Planet wheel for the faster of two planetary stages in a robot joint. Three of them run between a sun of 18 teeth and a fixed ring of 84, both module 1 with a 20° pressure angle. Their pins stand on a radius of 25.5 mm.

Each wheel turns on a drawn-cup needle bearing, 16 mm outside and 14 mm long, which is pressed into it. The carrier's two plates leave 14.6 mm between their faces.

At the joint's peak this stage's carrier gives 285 N m, in either direction. The wheel turns slowly, at about 5 rpm on its pin, in grease, and starts at −40 °C. Each arm has three such joints, so we need 18 wheels a year.

Sun and ring fix the tooth count: (84 − 18) / 2 = 33. What remains is width, steel and bore.

Each pin carries 285 / (3 × 0.0255) = 3.7 kN, half of it at each mesh. I make the wheel 14 mm wide, as long as its bearing, which leaves 0.3 mm of float on each side. A tooth then sees 1,860 / (14 × 1 × 0.365) = 365 MPa, and it bends both ways because sun and ring load opposite flanks. That calls for a hard skin on a tough core, so the blank is turned from 16MnCr5, hobbed and case-hardened.

Hardening moves the bore, so it is ground afterwards, 0.02 mm under 16 mm for the bearing's press fit. The rim between bore and tooth roots is 7 mm thick, so the press fit hardly spreads the teeth. Each tooth is thinned by 0.06 mm for backlash.

CAD program (build123d, mm):

```python
"""Large input planet."""

import math
from types import SimpleNamespace as Sizes
from build123d import *

KNUCKLE_RISE = 46
EASE = 0.4  # chamfer on turned edges
PRESS = 0.01
DRUM_WIDTH = 75
DRUM_WALL = 2
RIM_T = 3
RIM_SKIRT = 5
RESOLVER_W = 14
HEATER_STEP = 0.4
RING_TEETH = 84
OUTPUT_STAGE = Sizes(sun=28, planet=28, planets=4, cap=6)
INPUT_STAGE = Sizes(sun=18, planet=33, planets=3, cap=4)
BACKLASH, FLOAT = 0.06, 0.3  # taken off each tooth; beside each planet
CARRIER_T = 8
COVER_T = 6
SPIGOT = 3


def actuator_sizes(**given):
    """Adds the stations along the axis that follow from the given widths."""
    s = Sizes(**given)
    s.resolver = (s.race_front + s.rows * s.race_w, s.race_front + s.rows * s.race_w + RESOLVER_W)
    s.race_back = s.resolver[1] + s.rows * s.race_w
    s.front = s.race_front - 1
    s.retainer_face = s.front - s.retainer_t
    s.nut_face = s.race_front - s.nut_t
    s.thread_r, s.seal_r = s.shaft_r - 0.5, s.shaft_r - 1.5
    s.plate_face = s.race_back + s.plate_t
    s.cap_at = s.plate_face + s.wide + 2 * FLOAT
    s.carrier_at = s.cap_at + OUTPUT_STAGE.cap + 1.4
    s.input_cap_at = s.carrier_at + CARRIER_T + s.narrow + 2 * FLOAT
    s.back = s.input_cap_at + INPUT_STAGE.cap + 0.4 + SPIGOT
    s.gearhead_at = s.back + COVER_T
    s.motor_at = s.gearhead_at + s.gearhead
    s.carrier_r = (RING_TEETH / 2 - 2) * s.module
    s.hub_at = s.out - s.collar_t
    s.nose, s.stop_r = s.nut_face - s.seal_w - 2, s.nose_r + 4.5
    s.drum_face = s.hub_at - s.drum_gap
    s.disc_face = s.drum_face - DRUM_WIDTH + RIM_T
    s.link_plane = s.disc_face - KNUCKLE_RISE
    s.hub_flange_r, s.skirt_r = s.core_r + 10, s.drum_r - DRUM_WALL - RIM_SKIRT
    s.tail_r = s.body_r - HEATER_STEP
    return s


LARGE = actuator_sizes(
    name="Large", ratio=7500, rated=1040, peak=1140, speed=3,
    body_r=51.5, flange_r=62.5, bolt=5, bolt_r=57.5, bolt_length=25, retainer_t=8.5, nose_r=48, out=-72, collar_t=8, drum_gap=2, flange_t=8,
    shaft_r=37.5, race_r=47.5, race_w=10, rows=2, race_front=-57, nut_t=6, seal_w=6, relief_r=44,
    module=1, plate_t=6, wide=30, narrow=14, pin=12, pin_lengths=(45, 26), post_pin=6, post_screw=4, sun_hex=21, drive_hex=9, flange_pin=24, gearhead=56,
    cover_screw=4, cover_screw_r=48, cover_screw_length=16, cover=[(44, 88), (36.5, 96), (36.5, 158), (27.5, 158), (27.5, 210)],
    barrel_r=54.5, barrel_top=41, neck_half=41, neck_x=70, neck_bore=30, ear_r=68, ears=[22.5 * k for k in range(2, 15)],
    hub_r=40, core_r=35, hub_bolt=8, hub_bolt_r=27, hub_bolt_length=110, hub_thread=17, pilot_r=18, dowel=8, dowels=4, drum_r=107.5, exit_r=82.5, turns=3, bulge=19, standoff_screw=45)


def polar(r, angle):
    return (r * math.cos(math.radians(angle)), r * math.sin(math.radians(angle)))


def sense(corners):
    return 1 if sum(a.cross(b).Z for a, b in zip(corners, corners[1:] + corners[:1])) > 0 else -1


def eased(points, by=EASE):
    """A turned section (r, z) with every square outside corner chamfered."""
    corners = [Vector(*p) for p in points]
    way, out = sense(corners), []
    for a, b, c in zip(corners[-1:] + corners[:-1], corners, corners[1:] + corners[:1]):
        come, go = (b - a).normalized(), (c - b).normalized()
        cut = min(by, 0.4 * (b - a).length, 0.4 * (c - b).length)
        out += [b - come * cut, b + go * cut] if b.X > 0 and come.cross(go).Z * way > 0.99 else [b]
    return [(round(p.X, 3), round(p.Y, 3)) for p in out]


def ring_section(inner, outer, z0, z1, by=EASE):
    return eased([(inner, z0), (outer, z0), (outer, z1), (inner, z1)], by)


def outline(points, radius=0):
    """A polygon as a face, with rounded corners if a radius is given."""
    corners = [Vector(*p) for p in points]
    face = Face(Wire.make_polygon(corners[::sense(corners)]))
    return face.fillet_2d(radius, face.vertices()) if radius else face


def disc(r, at=(0, 0)):
    return Face(Wire.make_circle(r, Plane((*at, 0))))


def spin(section, mode=Mode.ADD, at=Location()):
    """Revolves a section about z: its corners (r, z), or its face."""
    add(at * Solid.revolve(Plane.XZ * (section if isinstance(section, Face) else outline(section)), 360, Axis.Z), mode=mode)


def pad(face, z0, z1, mode=Mode.ADD, plane=Plane.XY):
    """Extrudes a face from z0 to z1 along the plane's normal."""
    extrude([plane.offset(z0) * f for part in (face if isinstance(face, list) else [face]) for f in part.faces()], amount=z1 - z0, dir=plane.z_dir, mode=mode)


def pocket(face, z0, z1, plane=Plane.XY):
    pad(face, z0, z1, Mode.SUBTRACT, plane)


def gear_flanks(module, teeth, inner=False):
    """For each tooth, the points of its two involute flanks; a tooth lies on +x. With inner: the gaps of a ring gear."""
    pitch, pressure = module * teeth / 2, math.radians(20)
    base, thick = pitch * math.cos(pressure), math.pi * module / 2 + (BACKLASH if inner else -BACKLASH)
    root, tip = (pitch - module, pitch + 1.25 * module) if inner else (pitch - 1.25 * module, pitch + module)
    involute = lambda a: math.tan(a) - a
    half = lambda r: math.degrees(thick / 2 / pitch + involute(pressure) - involute(math.acos(min(base / r, 1))))
    radii = ([root] if root < base else []) + [max(root, base), (max(root, base) + tip) / 2, tip]
    return [[[polar(r, 360 * k / teeth + side * half(r)) for r in radii[::-side]] for side in (-1, 1)] for k in range(teeth)]


def gear_face(module, teeth, inner=False):
    flanks, edges = gear_flanks(module, teeth, inner), []
    for (rise, fall), (following, _) in zip(flanks, flanks[1:] + flanks[:1]):
        edges += [Edge.make_line(*rise[:2])] * (len(rise) > 3) + [Edge.make_three_point_arc(*rise[-3:]), Edge.make_line(rise[-1], fall[0])]
        edges += [Edge.make_three_point_arc(*fall[:3])] + [Edge.make_line(*fall[-2:])] * (len(fall) > 3) + [Edge.make_line(fall[-1], following[0])]
    return Face(Wire(edges))


def cut_teeth(module, teeth, z0, z1):
    pocket(disc(module * (teeth / 2 + 3)).cut(gear_face(module, teeth)), z0, z1)


def planet_width(s, stage):
    return s.wide if stage is OUTPUT_STAGE else s.narrow


def planet_section(s, stage):
    return ring_section(s.pin / 2 + 2 - PRESS, s.module * (stage.planet / 2 + 1), 0, planet_width(s, stage), 0.3)


s = LARGE
stage = INPUT_STAGE

with BuildPart() as p:
    spin(planet_section(s, stage))
    cut_teeth(s.module, stage.planet, 0, planet_width(s, stage))

result = p.part
```
